The hub carries a toy robot's arm, which a child swings from 45° back to 90° forward. Measure from the floor of the torso's shoulder recess, along the shoulder's axis, outwards positive.

- Recess: 20.6 mm across. Its wall is 1.8 mm thick with an 11.2 mm bore, in two halves that close round the hub.
- A greased 15 × 2 mm O-ring on the recess floor gives friction when squeezed to about 1.8 mm.
- Stops: two ribs, 3.2 mm high, on the wall's inner side, starting 8.6 mm from the axis. Each face lies 3 mm beside the line along which the arm points at that end.
- Arm: flat at 6.25 mm. Its key, a 9 mm square with 1.2 mm corners and the corner toward the hand cut off 4.6 mm from the axis, reaches in to 1.2 mm. A 2.6 × 8 screw enters it from inside.
- Load: 16 N at the hand, 59 mm from the axis.
- 120,000 a year.

The hub turns in a plain plastic wall, so I mould it in acetal, which slides well there.

It grips the wall from both sides. Inside is a full flange, 16.6 mm across and 2.4 thick; outside, a 15 mm spigot. Both are wider than the 11 mm journal and stop the arm from tilting. The visible 20 mm disc stands 1.78 mm off the recess floor and squeezes the O-ring by 0.22.

A lug on the flange, 6 mm wide and 12 mm in radius, meets the ribs flat. The load is 16 × 59 = 940 N mm, or 96 N at 9.8 mm. Acting 2.1 mm from the lug's root on a 3.1 × 6 section, it gives about 11 MPa.

The arm's key has a matching socket, which takes it one way round only. Below the socket, 1.6 mm of web carries the screw's head. The socket ends above the journal, so the journal keeps a 2.9 mm wall. Two slides form the waist.

The part in CadQuery (millimetres):

```python
"""Shoulder hub. The black disc. The torso's wall runs between its spigot and a full flange, which take the arm's tilt; an O-ring round the spigot gives friction, and a lug ends the swing.
Z runs outwards along the shoulder's axis, with the recess floor at -2.2; X points down the arm."""

import cadquery as cq

LEAST_DRAFT = 0.65
SEAT = 1.6
STOUT_CLEAR_D = 2.8
STOUT_WELL_D = 5.1
HUB_D, HUB_FACE = 20, 4
HUB_SEAT, HUB_WALL, HUB_JOURNAL_D, HUB_FLANGE_D, HUB_FLANGE_T = -2.2, 1.8, 11, 16.6, 2.4
HUB_RING_D = 15
HUB_CORD_FITTED = 1.78
HUB_LUG_R = 12
HUB_LUG_W = 6
HUB_LUG_T = 3.2
KEY_AF, KEY_FLAT, KEY_CORNER, KEY_L = 9, 4.6, 1.2, 5  # a square key with one corner cut off
HUB_DISC = HUB_SEAT + HUB_CORD_FITTED
HUB_THRUST = HUB_SEAT - HUB_WALL - 0.05  # the flange's face


def arm_key(z, grow):
    """The key of the upper arm, which fits its hub one way only.."""
    outline = (
        cq.Sketch()
        .rect(KEY_AF + 2 * grow, KEY_AF + 2 * grow, angle=45)
        .push([(KEY_FLAT + grow + 2.5, 0)])
        .rect(5, 20, mode="s")
        .reset()
        .vertices()
        .fillet(KEY_CORNER)
        .reset()
    )
    return cq.Workplane("XY", origin=(0, 0, z)).placeSketch(outline).extrude(-KEY_L - 0.5, taper=LEAST_DRAFT)


r, journal, flange, spigot = HUB_D / 2, HUB_JOURNAL_D / 2, HUB_FLANGE_D / 2, HUB_RING_D / 2
seat, end, land, well = HUB_FACE - KEY_L - SEAT, HUB_THRUST - HUB_FLANGE_T, HUB_SEAT + 0.03, STOUT_WELL_D / 2
hub = (
    cq.Workplane("XZ")
    .polyline([
        (STOUT_CLEAR_D / 2, seat), (well, seat), (well + 0.1, end), (flange, end), (flange, HUB_THRUST - 0.4), (flange - 0.7, HUB_THRUST), (journal, HUB_THRUST),
        (journal, land), (spigot - 0.3, land), (spigot, land + 0.2), (spigot, HUB_DISC), (r, HUB_DISC), (r - 0.08, HUB_FACE - 0.6), (r - 0.6, HUB_FACE),
        (r - 1.5, HUB_FACE), (r - 1.6, HUB_DISC + 1.6), (spigot - 0.1, HUB_DISC + 1.6), (spigot - 0.2, HUB_FACE), (STOUT_CLEAR_D / 2, HUB_FACE),
    ])
    .close()
    .revolve(360, (0, 0, 0), (0, 1, 0))
)

lug_plane = cq.Workplane("XY", origin=(0, 0, HUB_THRUST - 0.1))
lug = (
    lug_plane.circle(HUB_LUG_R).circle(journal - 1).extrude(0.1 - HUB_LUG_T)
    .intersect(lug_plane.center(HUB_LUG_R / 2, 0).rect(HUB_LUG_R, HUB_LUG_W).extrude(0.1 - HUB_LUG_T))
)

result = hub.union(lug).cut(arm_key(HUB_FACE + 0.5, 0.08))
```
